An optical sensor has to stand within 0.06 mm of the tracks on a motor's code disc, and be turned about the shaft to match the rotor's poles. This part carries it. Datum: the shield's rear land and the shaft axis, z to the rear, y up.

- Shield: a 26 mm window, bored with the bearing's seat, at least 1.5 mm deep. Two M3 screws at radius 21.5 mm, at 0° and 180°. Trim 12° each way.
- Sensor: underside at z = 3.5; 2.5 mm dowels at (±9.6, -15), M2 screws at (±9.6, -19.2).
- Circuit board: underside at z = 11.5, four 2.2 mm tapping screws at radius 20 mm, 35° either side of the x axis.
- A 16 mm hub turns in the middle.
- Wires pass above y = 18.3, within 3 mm of x = 0 up to z = 4, and spread behind that. The cover leaves a 51.5 mm circle.
- Near 100 °C. 20,000 a year.

Near 100 °C a plastic bracket could creep and let the sensor wander, so this one is metal. Plate, posts and seats in one piece suit die casting in A380, with only the locating faces machined.

A turned spigot, 25.98 mm across, fits the window with 0.02 mm of play. It centres the sensor on the bearing and is also the pivot for trimming. Curved slots round the two M3 screws give the 12° each way, and the screws clamp metal on metal.

The sensor's seats are milled at 3.5 mm while the part is held by its spigot, and the dowel holes are made in the same holding. So the sensor's place comes straight from the spigot. Four posts, 4.6 mm across at the top, lift the board to 11.5 mm. The 51 mm plate is cut flat at y = 17 for the wires. Turned by 12°, its corner rises to y = 20.5, but 15 mm to the side; where the wires pass, the edge stays under y = 18.1. A 22 mm bore clears the hub.

CAD program (build123d, mm):

```python
"""Encoder carrier. Turns in the rear shield's window, which is bored with the bearing's seat, to trim the signals to the rotor's poles."""

import functools
import math
from build123d import *

DOWEL_GRIP = 0.02
STOCK, DRAFT, CORE_DRAFT, CAST_FILLET = 0.5, 1.5, 4, 1  # die castings
LAND_H = 1.5
LAND_EDGE = 0.3
WINDOW_D = 26
M3_CLEAR = 3.4
CARRIER_D, CARRIER_T, CARRIER_BORE, CARRIER_TOP, CARRIER_PLAY = 51, 2, 22, 17, 0.02
CARRIER_SCREW_R = 21.5
CARRIER_SWING = 12
POST_R, POST_ANGLE, POST_D, POST_H, POST_HOLE = 20, 35, 4.6, 11.5, 1.75
POST_DEPTH = 6.5
SENSOR_SEAT = 3.5
SEAT_W = 5
EAR_X = 9.6
EAR_DOWEL_Y = -15
EAR_SCREW_Y = -19.2
SENSOR_DOWEL_D = 2.5


def polar(r, angle):
    return r * math.cos(math.radians(angle)), r * math.sin(math.radians(angle))


def lean(height, angle):
    return height * math.tan(math.radians(angle))


SENSOR_DOWELS, SENSOR_SCREWS = ([(side * EAR_X, y) for side in (1, -1)] for y in (EAR_DOWEL_Y, EAR_SCREW_Y))
POSTS = [polar(POST_R, a + s * POST_ANGLE) for a in (0, 180) for s in (1, -1)]


def section(points, rounded=(), radius=CAST_FILLET):
    """Half section (r, z) to revolve about the axis; the corners numbered in `rounded` get the radius."""
    with BuildSketch(Plane.XZ, mode=Mode.PRIVATE) as half:
        Polygon(*points, align=None)
        corners = [v for v in half.vertices() if any(math.dist((v.X, v.Y), points[k]) < 1e-6 for k in rounded)]
        if corners:
            fillet(corners, radius)
    return half.sketch


def drafted(sketch, start, end, angle, tip_r=0):
    """The sketch drawn from one height to another, its sides leaning in, and its far edge rounded."""
    block = Solid.extrude(sketch.face().moved(Pos(Z=start)), (0, 0, end - start))
    block = block.draft(block.faces().filter_by(Plane.XY, reverse=True), Plane((0, 0, start), z_dir=(0, 0, end - start)), angle)
    return block.fillet(tip_r, edges_at(block, end)) if tip_r else block


def drilled(d, depth, angle=140):
    """A blind hole with its point, from z = 0 downward."""
    point = d / 2 / math.tan(math.radians(angle / 2))
    return Solid.revolve(section([(0, 0), (d / 2, 0), (d / 2, -depth), (0, -depth - point)]).face(), 360, Axis.Z)


def edges_at(part, z):
    return [e for e in part.edges() if all(abs((e @ t).Z - z) < 1e-4 for t in (0, 0.5, 1))]


def swing_slots(width):
    """Round each of the carrier's screws, as far as it can be turned."""
    with BuildSketch(mode=Mode.PRIVATE) as slots:
        for angle in (0, 180):
            with BuildLine(mode=Mode.PRIVATE) as arc:
                CenterArc((0, 0), CARRIER_SCREW_R, angle - CARRIER_SWING, 2 * CARRIER_SWING)
            SlotArc(arc.edge(), width)
    return slots.sketch


CARRIER_SPIGOT_R = (WINDOW_D - CARRIER_PLAY) / 2


@functools.cache
def carrier_casting():
    """The carrier as it leaves the die, with stock under the plate, round the spigot and on the sensor's seats."""
    under, tip, spigot = -STOCK, -LAND_H, CARRIER_SPIGOT_R + STOCK
    with BuildPart() as casting:
        with BuildSketch(mode=Mode.PRIVATE) as plate:
            Circle(CARRIER_D / 2)
            with Locations((0, CARRIER_TOP)):
                Rectangle(CARRIER_D, CARRIER_D, align=(Align.CENTER, Align.MIN), mode=Mode.SUBTRACT)
        add(drafted(plate.sketch, under, CARRIER_T, CORE_DRAFT))
        revolve(section([(0, under), (spigot + lean(LAND_H, 2 * CORE_DRAFT), under), (spigot, tip), (0, tip)]))
        for slot in swing_slots(M3_CLEAR).faces():
            add(drafted(slot, under, CARRIER_T, -2 * CORE_DRAFT), mode=Mode.SUBTRACT)
        revolve(section([(0, tip), (CARRIER_BORE / 2, tip), (CARRIER_BORE / 2 + lean(CARRIER_T - tip, 1.5 * CORE_DRAFT), CARRIER_T), (0, CARRIER_T)]), mode=Mode.SUBTRACT)
        with Locations(*[(*p, CARRIER_T) for p in POSTS]):
            Cone(POST_D / 2 + lean(POST_H - CARRIER_T, 2 * DRAFT), POST_D / 2, POST_H - CARRIER_T, align=(Align.CENTER, Align.CENTER, Align.MIN))
        with BuildSketch(Plane.XY.offset(CARRIER_T)):
            with Locations(*[(x, (EAR_DOWEL_Y + EAR_SCREW_Y) / 2) for x, _ in SENSOR_DOWELS]):
                SlotCenterToCenter(EAR_DOWEL_Y - EAR_SCREW_Y, SEAT_W + STOCK, rotation=90)
        extrude(amount=SENSOR_SEAT + STOCK - CARRIER_T, taper=1.5 * CORE_DRAFT)
    return casting.part


with BuildPart() as carrier:
    add(carrier_casting())
    # underside and spigot
    revolve(section([(CARRIER_SPIGOT_R - LAND_EDGE, -LAND_H), (CARRIER_SPIGOT_R, LAND_EDGE - LAND_H), (CARRIER_SPIGOT_R, 0), (CARRIER_D, 0), (CARRIER_D, -LAND_H)]), mode=Mode.SUBTRACT)
    # the sensor's seats
    with BuildSketch(Plane.XY.offset(SENSOR_SEAT)):
        with Locations(*[(x, (EAR_DOWEL_Y + EAR_SCREW_Y) / 2) for x, _ in SENSOR_DOWELS]):
            Rectangle(SEAT_W + 1, 3 * SEAT_W)
    extrude(amount=STOCK, mode=Mode.SUBTRACT)
    with Locations(*SENSOR_DOWELS):
        Hole((SENSOR_DOWEL_D - DOWEL_GRIP) / 2)
    with Locations(*SENSOR_SCREWS):
        Hole(1)  # M2
    with Locations(*[(*p, POST_H) for p in POSTS]):
        add(drilled(POST_HOLE, POST_DEPTH), mode=Mode.SUBTRACT)

result = carrier.part
```
